The contact bumper across each end of our cart is a hollow rubber profile with a switch strip inside. Its cut ends are open, and we want them closed: 48 pieces a year.

Measured outward from the steel end plate, the bumper runs from 16 to 95 mm. It is 68 mm high with a fully round nose. The rail that holds it is 60 mm high and fills the first 16 mm. The switch's 4 mm lead comes out at mid-height, 81.5 mm from the plate. There is 40 mm of room beyond the bumper's end.

On contact the profile collapses by up to 51 mm, and its end must be able to follow. Keep out dust and wash water.

Whatever closes the end must squash with the bumper, which rules out a rigid lid. I use EPDM, the usual rubber for such profiles, cut from 10 mm sheet. A moulded plug would need a tool that 48 pieces a year don't pay for.

The outline follows the bumper, 68 mm high with a 34 mm nose radius. It runs back past the profile to 1 mm from the steel plate, so it also hides the rail's sharp end without rubbing on the paint.

It is glued to the cut face of the profile's wall. An 8 mm hole at 81.5 mm lets the lead out with room to move when the nose is pushed in. It needs a dab of sealant.

A solid cap is stiffer than the hollow profile beside it, so the force that trips the switch at the very end has to be tested.

The model, in build123d:

```python
"""Bumper cap."""

from build123d import *

BUMPER_H = 68
BUMPER_OUT = 95
BUMPER_CAP_T = 10
EDGE_STRIP = (14, 9)
EDGE_AT = 77


def round_holes(points, d):
    with Locations(*points):
        Circle(d / 2, mode=Mode.SUBTRACT)


def nose(high, back, out):
    """A D-shaped outline from its flat back to its round nose."""
    with BuildSketch() as outline:
        with BuildLine():
            Polyline((high / 2, out - high / 2), (high / 2, back), (-high / 2, back), (-high / 2, out - high / 2))
            ThreePointArc((-high / 2, out - high / 2), (0, out), (high / 2, out - high / 2))
        make_face()
    return outline.sketch


with BuildPart() as cap:
    with BuildSketch():
        add(nose(BUMPER_H, 1, BUMPER_OUT))
        round_holes([(0, EDGE_AT + EDGE_STRIP[1] / 2)], 8)
    extrude(amount=BUMPER_CAP_T)

result = cap.part
```
